A track's drive drum is held firmly at one end by a large bearing. Its other end passes through a side plate and carries a small one, a sealed 6805 (25 x 37 x 7). We need the piece that ties this bearing to the plate.

Datum: the plate's outer face, on the drum's axis. The bearing lies from 0 to 7 mm outside that face, and the shaft ends at 7. The plate has a hole of 38.5 mm there and four M4 threads on a 54 mm circle. The large bearing fixes the axis, which may lie up to 0.6 mm off the hole's middle; this piece must not force it back. It must not load the bearing along the axis either. The radial load reaches 250 N. Mud and water must stay out. Make 80 a year.

The piece has to take its position from the bearing and not from the plate. The four holes for the M4 screws are therefore 5.5 mm, which gives 0.75 mm each way; it is slid over the bearing and tightened last. Four screws at about 1.5 kN, with a friction of 0.15, hold 900 N against the 250.

It is a round cup, so it is turned from aluminium bar. The seat is 37.01 mm, a sliding fit, and 7.3 mm deep, so the bearing has 0.3 mm of play along the axis and the cup lifts off for service. Behind it a 32 mm recess keeps the floor 2 mm clear of the shaft's end.

The 2 mm floor is closed against mud. The wall round the bearing is 3 mm, and so is the 64 mm flange.

The model, in build123d:

```python
"""Bearing housing. z runs along the drum's axis from the belt's middle; the plate's outer face is at z = -38, and the cup stands out from it toward -z."""

import math
from build123d import *

SHEET = 3
EDGE = 0.4  # lead-in on turned edges
GAP = 35  # from the belt's middle to each side plate
HOUSING_PCD = 54
HOUSING_HOLE = 5.5
HOUSING = ((-49, 43, -41, 64, -GAP - SHEET), (-49, 0, -47, 32, -45.3, 37.01, -GAP - SHEET))


def ring_of(pcd, count=4, start=45, at=(0, 0)):
    """Points on a bolt circle."""
    turns = [math.radians(start + 360 * k / count) for k in range(count)]
    return [(at[0] + pcd / 2 * math.cos(a), at[1] + pcd / 2 * math.sin(a)) for a in turns]


def contour(sizes, way, edge=EDGE):
    """(r, z) along a stepped diameter, its exposed corners broken; way is 1 outside and -1 in a bore."""
    zs, rs, points = sizes[::2], [d / 2 for d in sizes[1::2]], []
    for k, r in enumerate(rs):
        ends = []
        for z, inward, near in ((zs[k], 1, k - 1), (zs[k + 1], -1, k + 1)):
            step = way * (r - rs[near]) if 0 <= near < len(rs) else 1
            across, along = (step, 2 * edge) if step < 2 * edge else (edge, edge)  # a low step becomes a lead-in cone
            ends.append([(r - way * across, z), (r, z + inward * along)][::inward] if r and edge and step > 0 else [(r, z)])
        points += ends[0] + ends[1]
    return [p for p, q in zip(points, [None] + points) if not q or math.dist(p, q) > 1e-6]


def half_section(piece, edge=EDGE):
    """The sketch that a turned piece is revolved from."""
    outside, inside = piece
    bore = contour(inside or (outside[0], 0, outside[-1]), -1, edge)
    with BuildSketch(Plane.XZ) as section:
        Polygon(*contour(outside, 1, edge), *bore[::-1], align=None)
    return section.sketch


def drilled(d, points, start, end):
    """Plain holes along z, to be subtracted."""
    return [Solid.make_cylinder(d / 2, abs(end - start), Plane((*p, min(start, end)))) for p in points]


with BuildPart() as part:
    revolve(half_section(HOUSING), Axis.Z)
    add(drilled(HOUSING_HOLE, ring_of(HOUSING_PCD), HOUSING[0][2], HOUSING[0][-1]), mode=Mode.SUBTRACT)

result = part.part
```
